Two of our aircraft's booms carry the tail as well as rotors, and their main beam is too limber in up-and-down bending. Design a stiffener to go under it.

The beam is a 7075 rectangular tube, 60 wide, 80 high, with 2 mm walls. Distances run aft from the front hanger bolt. That bolt and a second one 374 mm aft are M12. They come up from below through stiffener and beam, and each can pull with up to 4 kN; the pull must reach both side walls of the tube, not just its thin floor. Formers that surround the beam will be cut to suit.

From the front bolt to 1,300 mm aft we want at least 1.5 times the beam's own bending stiffness. It may not be wider than the beam. Eighty a year.

A flat bar does both jobs: it adds metal far from the beam's middle, and it bridges the tube's floor under the bolts.

I take 7075-T6 bar, 60 x 6 mm, sawn to 1,460 mm, drilled, and anodised for bonding along its whole length. At the beam's full width it lies under both side walls, so a bolt's pull goes straight into them.

The beam alone has a second moment of 511,000 mm⁴. With the bar bonded on, the pair has about 913,000 mm⁴, which is 1.8 times as stiff.

The bar starts 33.5 mm ahead of the front bolt, so that the hole has metal all round. It ends 1,426 mm aft of that bolt, past the length that needs the stiffness. Its two holes are 13.5 mm, for M12 with some play. There is nothing else to machine.

CAD program (build123d, mm):

```python
"""Beam keel. x runs forward, and the front hanger bolt is at x = -173.5; the top face, at z = 0, is bonded to the beam."""

from build123d import *

WING_X = -640
BOX_X = 404
REAR_SPAR = 80
BOX_SPAR = (100, 100)
HANGER = (25, 35)
BEARING_PLATE = (50, 60, 6)
BEAM = (60, 80)
KEEL_X = (-1600, -140)  # a flat bar under each inner beam stiffens it for the tail
CLEAR = {3: 3.4, 4: 4.5, 5: 5.5, 6: 6.6, 8: 9, 10: 11, 12: 13.5}
UP = (Align.CENTER, Align.CENTER, Align.MIN)
Z = Vector(0, 0, 1)


def bore(at, along, d, depth):
    """Cuts a round hole into the piece that is being built."""
    with Locations(Plane(origin=at, z_dir=along)):
        Cylinder(d / 2, depth, align=UP, mode=Mode.SUBTRACT)


def block(xs, ys, zs, mode=Mode.ADD):
    with Locations(tuple(sum(span) / 2 for span in (xs, ys, zs))):
        Box(*(abs(b - a) for a, b in (xs, ys, zs)), mode=mode)


WEBS = (BOX_X + BOX_SPAR[0] / 2, REAR_SPAR)  # the faces that the hangers are screwed to
HANGER_BOLTS = [WING_X + web + HANGER[0] / 2 for web in WEBS]

with BuildPart() as keel:
    block(KEEL_X, (-BEAM[0] / 2, BEAM[0] / 2), (-BEARING_PLATE[2], 0))
    for x in HANGER_BOLTS:
        bore((x, 0, 0), -Z, CLEAR[12], BEARING_PLATE[2])

result = keel.part
```
